At a delta robot's elbow, two ball studs must stand in line, one on each side of the arm's end. This part holds them.

All sizes in mm, along the studs' common axis, from the seat of the arm-side stud.

- The studs' seats face outward at 0 and 24. Each has an M5 thread 8 long, and its ball's centre is 11 beyond its seat.
- The arm has an 8 H7 hole on this axis, from about 2 to a flat spot face at 8.3. The spot face is 12 across and looks toward the far stud.
- An M3 set screw in the arm points at the axis at 5.5.
- Each ball takes up to 60 N across the axis, in either direction, many times a minute.
- The part must not rock or turn in the arm.
- Dry room. Three per robot, 90 a year.

The far ball is 26.7 mm from the arm's spot face, so this is a small cantilever: 60 × 26.7 = 1,600 N·mm. An 8 mm bar with a 5 mm thread through it has a section modulus of 43 mm³, which gives 37 MPa. Stainless 303 carries that easily and turns well.

The bar is 24 mm long with square ends, so its length sets the balls 46 mm apart. One M5 thread runs right through and serves both studs.

The end in the arm is 8.03 mm in diameter, a press fit. An 11 mm collar stops on the spot face and keeps the bar from rocking on the short bore. It then tapers down over 5 mm to avoid a sharp step. A milled notch, 3.5 mm wide and 0.5 mm deep, takes the set screw, so the bar can neither turn nor creep out.

CAD program (build123d, mm):

```python
"""Crossbar. It is pressed in until its collar stops on the arm's spot face, and the set screw stands in its notch."""

from build123d import *

ARM_Y = -4
ROD_SPACING = 46
STUD_REACH = 11
CROSSBAR, CROSSBAR_D, CROSSBAR_COLLAR = ROD_SPACING - 2 * STUD_REACH, 8, (11, 3, 5)
CROSSBAR_SEAT, CROSSBAR_SCREW_Y, CROSSBAR_NOTCH = 26.3, 23.5, (3.5, 0.5)  # on the arm
CROSSBAR_S6 = CROSSBAR_D + 0.03  # the end that is pressed into the arm
ELBOW_Y = 26
CROSSBAR_Y = ELBOW_Y - ARM_Y - CROSSBAR / 2
CUT = Mode.SUBTRACT


def half_section(*points):
    with BuildSketch(Plane.XZ) as sketch:
        Polygon(*points, align=None)
    return sketch.sketch


r, tight, (big, land, taper), seat, c = (CROSSBAR_D - 0.02) / 2, CROSSBAR_S6 / 2, CROSSBAR_COLLAR, CROSSBAR_SEAT - CROSSBAR_Y, 0.3
with BuildPart() as bar:
    revolve(half_section((5 / 2, 0), (tight - c, 0), (tight, c), (tight, seat), (big / 2, seat), (big / 2, seat + land), (r, seat + land + taper),
                         (r, CROSSBAR - c), (r - c, CROSSBAR), (5 / 2, CROSSBAR)), Axis.Z)
    with Locations((0, CROSSBAR_NOTCH[1] - CROSSBAR_D / 2, CROSSBAR_SCREW_Y - CROSSBAR_Y)):
        Box(CROSSBAR_D, CROSSBAR_D, CROSSBAR_NOTCH[0], align=(Align.CENTER, Align.MAX, Align.CENTER), mode=CUT)

result = bar.part
```
